This piece turns a robot's forearm through a right angle from the elbow joint that drives it. Put the datum where the two axes cross: the joint comes from −z, the forearm tube leaves along +x.

Both neighbours end in the same spigot: 106 mm diameter, stepped to 105 mm over the last 4.5 mm. The joint's enters 14 mm; the tube's enters 13.5 mm and its shoulder stops on the rim. The rims they enter are at z = −74 and x = 74. Each spigot carries a 1.5 mm O-ring that seals on the bore 11.4 mm in from the rim; the joint's has a second one 2 mm in. Each is held by ten radial M4 × 8 countersunk screws, 6 mm in from the rim, the first 18° from a 5 mm dowel. The dowels lie on the +x side of the joint and the +z side of the tube. An 8 mm rubber band covers each row. The joint's face seal runs on the lower rim, radii 55 to 58.

Four wires pass through. The upper arm swings by 88 mm below the forearm's axis. Peak moment is 200 Nm. Sealing is IP66, and we build 400 a year.

Two equal sockets at right angles with a hollow between them call for a cored casting. I choose A356 in sand, since 400 a year would not repay a die. Both sockets are milled and the outside is powder coated.

The body is 121 mm across, which leaves 6.5 mm of metal between the bore and the band's groove. At 60.5 mm from the forearm's axis it also clears the passing upper arm by 27 mm. The wall is 5 mm. A round section of 121 over 111 mm has a modulus of 50,800 mm³, so 200 Nm gives about 4 MPa. The wall could be thinner for strength alone.

The bend is a little fuller than a round one. Behind each socket a ledge narrows the hollow to 100 mm, which gives the joint's spigot a face to stop on and still leaves ample room for the wires. The screw heads sit in 4 mm counterbores under the band, close to the spigot.

CAD program (build123d, mm):

```python
"""Elbow."""

from types import SimpleNamespace as Sizes
from build123d import *

SHOULDER_STEP = 148.4
CLEAR = {2: 2.4, 2.5: 2.9, 3: 3.4, 4: 4.5, 5: 5.5, 6: 6.6, 8: 9}
SUNK_HEAD, SUNK_RIM = {3: (5.6, 2), 4: (7.5, 2.5)}, 0.1  # DIN 965: head, key
LEAD_IN = 0.5
BUS = ("+48V", "GND", "CANH", "CANL")
MAIN_BUS = 3 * BUS[:2] + BUS
LARGE = Sizes(
    name="Large", r=60.5, leg=74, step=SHOULDER_STEP, wall=5,
    rim=19.5, crown=(-13, 58), crown_r=43, crown_tilt=17, dome=4, cap_wall=2.4, cap_seat=59, flute_l=17, cap_screw=10, post_r=37.5, post_angle=78,
    rib_r=(47.5, 52.1), rib_z=-5, output_bolts=16,
    band_w=8, seam_at=6, socket_r=53, socket_depth=14, seam_screws=10, seam_screw=8, seam_sink=4, seam_dowel=(5, 12),  # socket
    bolt=4, bolts=12, case_r=51, case_screw=35, output_r=38.5, output_screw=20,
    gear_r=55, race_r=46, spline_r=42.5, cup_r=31, gear_z=(-78, -69, -51, -48), cam_w=9,  # size 25 hat gear
    shelf_z=(-44, -35), barrel_r=46.5,
    stator_r=40, gap_r=25, stack_z=(-38, -13), winding=4,
    bearing=(25, 37, 7), front_bearing_z=-52, preload_t=0.45, seat_r=14, bore_r=10, tube_r=9.5, tube_bearing=(17, 23, 4), shaft_ring=(23.9, 28.3, 1.2),
    brake_z=(-12, -10, -7.5, -4.5, -2), hub_r=18.5, hub_flat=17.5, brake_r=25, tooth_r=31.5, clutch_spring=(38, 47, 0.8),
    plate_z=(-1, 2, 9), plate_screw=(3, 12), pin_r=29, solenoid=(16, 15, 10, 5), leads_hole=6,
    code_r=20, code_h=3, code_hub_h=4, set_screw=(2.5, 4), post=3, spacer_h=20, post_h=12, board_r=45,
    cam_flat=11.3, cam_ring=(22.9, 27.3, 1.2), motor_seal=(25, 35, 4), output_seal=(22, 28, 4), bridge_x=10, bundle_r=2.3,
    bus=MAIN_BUS, tube_plug=(20, 113, 180), branch_plug=(29, 35, 180), lead_lengths=(87, 42, 58), lead_h=25, tube_lead=33, branch_lead=47)
ELBOW_FULLNESS = 0.9
BAND_T = 1
LAND_STEP = 0.4
HEAD_SINK = 0.05
NOSE_L = 4.5
DOWEL_PLAY, DOWEL_FLOAT = 0.02, 0.5  # across a dowel's slot and along it
LEDGE = 3  # the shoulder that a spigot stops on
UP, DOWN = (Align.CENTER, Align.CENTER, Align.MIN), (Align.CENTER, Align.CENTER, Align.MAX)
ACROSS = Location(Plane((0, 0, 0), x_dir=(0, 0, 1), z_dir=(1, 0, 0)))  # turns z onto x
FLIP = Rot(180, 0, 0)


def circle_of(count, r, z, offset=0.5):
    """Places on a bolt circle."""
    return [Rot(0, 0, (k + offset) * 360 / count) * Pos(r, 0, z) for k in range(count)]


def outline(corners, plane=Plane.XZ):
    """A closed sketch. A corner's third number rounds it; a negative one chamfers it."""
    with BuildSketch(plane, mode=Mode.PRIVATE) as sketch:
        with BuildLine():
            Polyline([corner[:2] for corner in corners], close=True)
        make_face()
        for u, v, size in (corner for corner in corners if len(corner) == 3):
            vertex = sketch.vertices().sort_by_distance((u, v, 0))[0]
            if size > 0:
                fillet(vertex, size)
            else:
                chamfer(vertex, -size)
    return sketch.sketch


def ring_section(inner_r, outer_r, z0, z1, edge=0):
    return outline([(r, z, -edge) if edge else (r, z) for r, z in ((inner_r, z0), (outer_r, z0), (outer_r, z1), (inner_r, z1))])


def drill(places, d, depth):
    with Locations(*places):
        Cylinder(d / 2, depth, align=DOWN, mode=Mode.SUBTRACT)


def dowel_slot(place, d, depth):
    """Fits a dowel closely across the place's x, and lets it float along x."""
    with BuildSketch(place, mode=Mode.PRIVATE) as slot:
        SlotCenterToCenter(DOWEL_FLOAT, d + DOWEL_PLAY)
    extrude(slot.sketch, -depth, mode=Mode.SUBTRACT)


def seam_places(s, r):
    """The radial screws of a seam. z = 0 is the socket's end face, and the socket lies below it."""
    return [place * ACROSS for place in circle_of(s.seam_screws, r, -s.seam_at)]


def seam_dowel_place(s, r):
    """The radial dowel that keys a seam. It goes in before the screws, through a slot in the socket, so the spigot still stops on its face."""
    return Pos(r, 0, -s.seam_at) * ACROSS


def band_span(s):
    """The band covers the screws, and so lies 2 mm off the socket's end"""
    return -s.seam_at - s.band_w / 2, -s.seam_at + s.band_w / 2


def band_groove(s):
    return ring_section(s.r - BAND_T, s.r, *band_span(s))


def collar_l(s):
    return -band_span(s)[0]


def countersink_d(s):
    return SUNK_HEAD[s.bolt][0] + 2 * (SUNK_RIM + HEAD_SINK)


def countersink_top(s):
    """The radius at which a seam's countersinks begin. A thick socket is counterbored, so that the heads bear close to the spigot"""
    return s.r - BAND_T - s.seam_sink


def nose_r(s):
    """A seam steps down behind its cross holes, so that the deep O-ring passes them untouched."""
    return s.socket_r - LEAD_IN


def socket_corners(s):
    step = NOSE_L - s.socket_depth
    return [(s.socket_r + LEAD_IN, 0), (s.socket_r, -LEAD_IN), (s.socket_r, step), (nose_r(s), step - LEAD_IN), (nose_r(s), -s.socket_depth)]


def socket(s, seam):
    """The female half of a seam: its bore, the seam ring's groove, and under that the countersinks and the dowel's slot."""
    run_out = 0 if s.seam_sink else HEAD_SINK
    start_r, sink_r = s.r - BAND_T + HEAD_SINK, countersink_d(s) / 2 + run_out
    screws = [seam * place for place in seam_places(s, start_r)]
    revolve(seam * outline([(0, 0), *socket_corners(s), (0, -s.socket_depth)]), Axis(seam), mode=Mode.SUBTRACT)
    revolve(seam * band_groove(s), Axis(seam), mode=Mode.SUBTRACT)
    drill(screws, CLEAR[s.bolt], s.r - s.socket_r)
    if s.seam_sink:
        drill(screws, countersink_d(s), start_r - countersink_top(s))
    with Locations(*[seam * place for place in seam_places(s, countersink_top(s) + run_out)]):
        Cone(1, sink_r, sink_r - 1, align=DOWN, mode=Mode.SUBTRACT)
    dowel_slot(seam * seam_dowel_place(s, start_r), s.seam_dowel[0], s.r - s.socket_r)


def bend_body(r, down, along, fullness):
    """A round section that turns from -z to +x on a conic, tangent to both legs."""
    half_circle, weights = ((1, 0), (1, 2), (-1, 2), (-1, 0)), (3, 1, 1, 3)
    flanks = [Face.make_bezier_surface([[(u * r, v * y, -down), (u * r, v * y, -u * r), (along, v * y, -u * r)] for u, v in half_circle],
                                       [[w, w * fullness, w] for w in weights]) for y in (r, -r)]
    rims = ShapeList(edge for flank in flanks for edge in flank.edges())
    return Solid(Shell([*flanks, Face(Wire(rims.sort_by(Axis.Z)[:2])), Face(Wire(rims.sort_by(Axis.X)[-2:]))]))


def branch(s):
    return Pos(s.leg, 0, 0) * ACROSS


ELBOW_SEAMS = Pos(0, 0, -LARGE.leg) * FLIP, branch(LARGE)


def elbow_body(inset=0):
    return bend_body(LARGE.r - inset, LARGE.leg - collar_l(LARGE), LARGE.leg - collar_l(LARGE), ELBOW_FULLNESS)


def elbow_room(past=0):
    depth = LARGE.socket_depth + LEDGE
    with BuildPart(mode=Mode.PRIVATE) as room:
        add(elbow_body(LARGE.wall))
        for seam in ELBOW_SEAMS:
            split(bisect_by=Plane(seam).offset(-depth), keep=Keep.BOTTOM)
        with Locations(*[seam * Pos(0, 0, -depth) for seam in ELBOW_SEAMS]):
            Cylinder(LARGE.socket_r - LEDGE, depth + past, align=UP)
    return room.part


with BuildPart() as elbow:
    add(elbow_body())
    with Locations(*ELBOW_SEAMS):
        Cylinder(LARGE.r - LAND_STEP, collar_l(LARGE), align=DOWN)
    add(elbow_room(), mode=Mode.SUBTRACT)
    for seam in ELBOW_SEAMS:
        socket(LARGE, seam)

result = elbow.part
```
